- The pin of a fork joint in a robot's levelling linkage. The link swings on it by up to 141°, all day.
- Datum: the fork's middle plane. The lugs reach from 66 to 100 mm on each side and are bored 100 mm.
- Two opposed tapered roller bearings, bore 60, have their outer faces 49 mm from the middle, with a spacer between the cones. Lip seals for a 75 mm land sit from 50 to 60 mm.
- In the far lug a cap takes a 50 mm shaft end. One M20 screw through the cap pulls on the shaft and clamps the cones.
- Allow 100 kN across the pin in hard braking.
- The pin must come out again after years in dust.
- 600 a year.

One turned piece of 42CrMo4 spans the fork, with its journals and pilot made in a single chucking so that they run true to each other.

From the near side it has a flange 160 mm across and 18 thick, a sleeve that fills the lug's 100 mm bore, the 75 mm land for the seal, a 60 mm journal, and a 50 mm end for the cap. The journal is 0.03 mm under its bearings, so the cones slide and the M20 screw can clamp them on their spacer.

Each bearing passes on 50 kN at 35.5 mm from the middle. Up to the lug's face that is a lever of 30.5 mm: 50,000 × 30.5 / 21,200 = 72 MPa in the journal.

Twelve M10 on a 132 mm circle hold the flange, with their heads partly sunk. Two M8 threads between them take jacking screws, which push the shaft out of its bore.

The model, in FreeCAD:

```python
"""Pivot shaft. z = 0 is the near lug's outer face, under the flange; +z points out of the fork, whose middle plane is at z = -100."""

import math

import FreeCAD as App
import Part
from FreeCAD import Vector

LEAD_IN = 1
PILOT_PLAY = 0.06
PITCH = {3: 0.5, 4: 0.7, 5: 0.8, 6: 1, 8: 1.25, 10: 1.5, 12: 1.75, 16: 2, 20: 2.5, 24: 3}
TAP_DRILL = {3: 2.5, 4: 3.3, 5: 4.2, 6: 5, 8: 6.8, 10: 8.5, 12: 10.2, 16: 14, 20: 17.5, 24: 21}
CLEARANCE = {3: 3.4, 4: 4.5, 5: 5.5, 6: 6.6, 8: 9, 10: 11, 12: 13.5, 16: 17.5, 20: 22}
SINK_D = {6: 11, 8: 15, 10: 18, 12: 20, 16: 26, 20: 33}
PIVOT_BEARING, PIVOT_SEAL = (60, 95, 27), (75, 95, 10)  # 33012 and its lip seal
EYE_Y = 60
LUG_IN = 66
LUG_OUT = 100
LUG_BORE = 100
CAP_D, CAP_T, CAP_CIRCLE = 160, 18, 132


def polar(r, angle):
    return r * math.cos(math.radians(angle)), r * math.sin(math.radians(angle))


def ring(d, count, first=0):
    return [polar(d / 2, first + 360 * k / count) for k in range(count)]


def broken(profile, size=LEAD_IN):
    """An anticlockwise turned profile (r, z) with a lead-in on each square outer corner."""
    out = []
    for before, here, after in zip([profile[-1], *profile], profile, [*profile[1:], profile[0]]):
        corner = Vector(here[0], here[1], 0)
        a = Vector(before[0], before[1], 0) - corner
        b = Vector(after[0], after[1], 0) - corner
        if here[0] > 0 and abs(a.dot(b)) < 1e-6 and b.cross(a).z > 0 and min(a.Length, b.Length) > 2 * size:
            for way in (a, b):
                point = corner + way * (size / way.Length)
                out.append((point.x, point.y))
        else:
            out.append(here)
    return out


def turned(profile):
    """Revolves a profile (r, z) about the z axis."""
    points = [Vector(r, 0, z) for r, z in profile]
    face = Part.Face(Part.makePolygon([*points, points[0]]))
    return face.revolve(Vector(0, 0, 0), Vector(0, 0, 1), 360)


CAP_BOLTS = ring(CAP_CIRCLE, 12, 15)


def shaft_r(d, play=PILOT_PLAY):
    return (d - play) / 2


BEARING_Y = EYE_Y - PIVOT_SEAL[2] - 1  # the outer face of a pivot's bearing
SHAFT_END_D = 50
LAND_R = PIVOT_SEAL[0] / 2
SLIDING_R = PIVOT_BEARING[0] / 2 - 0.015  # the cones slide on, g6; the centre screw clamps them on their spacer, which sets the preload
JACKING = ring(CAP_CIRCLE, 2, 90)


def pivot_flange(lug_t, land_to):
    """From the land that the seal runs on, over the sleeve in the lug, round the flange."""
    return [(LAND_R, -land_to), (LAND_R, -lug_t), (shaft_r(LUG_BORE), -lug_t), (shaft_r(LUG_BORE), 0), (CAP_D / 2, 0), (CAP_D / 2, CAP_T)]


# M10 cap screws, sunk 7
cap_hole = turned([
    (0, 0), (CLEARANCE[10] / 2, 0), (CLEARANCE[10] / 2, CAP_T - 7),
    (SINK_D[10] / 2, CAP_T - 7), (SINK_D[10] / 2, CAP_T), (0, CAP_T),
])
CAP_HOLES = [cap_hole.translated(Vector(x, y, 0)) for x, y in CAP_BOLTS]
# M8 jacking threads, right through the flange
CAP_CUTS = CAP_HOLES + [Part.makeCylinder(8 / 2, CAP_T, Vector(x, y, 0)) for x, y in JACKING]
CAP_CROWN = [(44, CAP_T), (44, CAP_T + 3), (0, CAP_T + 3)]
SHAFT_END = 20 - 2 * LUG_OUT
PIVOT_STEM = [
    (0, SHAFT_END), (shaft_r(SHAFT_END_D), SHAFT_END), (shaft_r(SHAFT_END_D), -LUG_OUT - BEARING_Y - 0.5), (SLIDING_R, -LUG_OUT - BEARING_Y - 0.5), (SLIDING_R, BEARING_Y - LUG_OUT),
    *pivot_flange(LUG_OUT - LUG_IN, LUG_OUT - BEARING_Y),
]
PIVOT_SHAFT = broken(PIVOT_STEM + CAP_CROWN)

# M20 centre thread, 32 deep, with its drill point
drill_r = TAP_DRILL[20] / 2
thread_end = SHAFT_END + 32
drill_end = thread_end + 3 * PITCH[20]
centre_tap = turned([
    (0, SHAFT_END), (20 / 2, SHAFT_END), (20 / 2, thread_end),
    (drill_r, thread_end), (drill_r, drill_end), (0, drill_end + 0.3 * TAP_DRILL[20]),
])
PIVOT_SHAFT_CUTS = [*CAP_CUTS, centre_tap]

result = turned(PIVOT_SHAFT).cut(PIVOT_SHAFT_CUTS)
Part.show(result)
```
